- One of 30 blades in a centrifugal fan wheel that moves fumes of up to 160 °C. It must throw the gas forwards, in the direction of rotation.
- Datum: wheel axis. The blade stands between two discs that are 41.5 mm apart, each 0.6 mm thick and 114 mm across; the lower one has an 85 mm opening.
- Each disc has two slots for it, 2.12 x 0.62 mm: one at radius 46.1, its outer end leaning 24° back from the radius, the other at radius 54.6, leaning 50° forward and 1.3° ahead.
- The blade alone holds the discs together.
- Speed: at most 3,000 rpm.
- 6 million a year.

Six million a year and a slot of 0.62 mm point to thin strip: galvanised steel DX51D, 0.5 mm thick, stamped and curved in a progressive die.

The slots' directions differ by 75°, and the blade follows them. A flat of 5.5 mm meets the incoming gas, a bend of 4 mm radius turns it through 75°, and a lip of 2.5 mm sends it off forwards. The curve also stiffens the thin sheet over its 41.5 mm.

Each end has two tabs, 2 mm wide, one on the flat and one on the lip. Their tapered tips find the slots and are then folded over the disc, so no rivets or welds are needed.

The blade weighs 2.3 g. At 3,000 rpm it pulls with 0.0023 × 0.05 × 314² = 11 N, about 3 MPa in the four tabs.

CAD program (CadQuery, mm):

```python
"""Blade. The origin is on its inner edge, halfway between the discs and 43.5 mm from the wheel's axis;
x runs outwards along the flat, 25° back from the radius there, and z is parallel to the axis."""

from math import cos, radians, sin
import cadquery as cq

PLATE_T = 0.6
BLADE_T = 0.5
BLADE_H = 41.5
BLADE_FLAT, BLADE_BEND, BLADE_TURN, BLADE_LIP = 5.5, 4, 75, 2.5
TENON_AT = 2.7
TENON_W = 2
TENON_FOLD = 1.8
TENON_LEAD = 0.4


def polar(r, angle):
    return r * cos(radians(angle)), r * sin(radians(angle))


TENONS = [
    cq.Location((TENON_AT, 0, 0)),
    cq.Location((BLADE_FLAT, BLADE_BEND + BLADE_T, 0), (0, 0, 1), BLADE_TURN)
    * cq.Location((BLADE_LIP - TENON_W / 2, -BLADE_BEND - BLADE_T, 0)),
]


def bent_section(thickness, radius, angle, lip):
    """A bend and its lip: the sheet runs along +x with its underside on y = 0, and turns up at x = 0."""

    def on_arc(r, turn):
        x, y = polar(r, turn - 90)
        return x, y + radius + thickness

    return (
        cq.Workplane("XY")
        .threePointArc(on_arc(radius + thickness, angle / 2), on_arc(radius + thickness, angle))
        .line(*polar(lip, angle))
        .line(*polar(thickness, angle + 90))
        .line(*polar(-lip, angle))
        .threePointArc(on_arc(radius, angle / 2), (0, thickness))
        .close()
    )


def tenon_plan(plane, length):
    """A tenon with a tapered tip, standing on y = 0."""
    w = TENON_W / 2
    return plane.polyline([
        (-w, 0),
        (w, 0),
        (w, length - TENON_LEAD),
        (w - TENON_LEAD, length),
        (-w + TENON_LEAD, length),
        (-w, length - TENON_LEAD),
    ]).close()


folded = True

through = BLADE_H / 2 + PLATE_T
if folded:
    tenon = cq.Workplane("XY").box(TENON_W, BLADE_T, through, centered=(True, False, False))
    tenon = tenon.union(tenon_plan(cq.Workplane("XY", origin=(0, 0, through)), TENON_FOLD).extrude(BLADE_T))
else:
    tenon = tenon_plan(cq.Workplane("XZ"), through + TENON_FOLD).extrude(-BLADE_T)
tenon = tenon.mirror("XY", union=True)

blade = (
    cq.Workplane("XY")
    .box(BLADE_FLAT, BLADE_T, BLADE_H, centered=(False, False, True))
    .union(
        bent_section(BLADE_T, BLADE_BEND, BLADE_TURN, BLADE_LIP)
        .extrude(BLADE_H / 2, both=True)
        .translate((BLADE_FLAT, 0, 0))
    )
)
for place in TENONS:
    blade = blade.union(cq.Workplane(obj=tenon.val().moved(place)))

result = blade
```
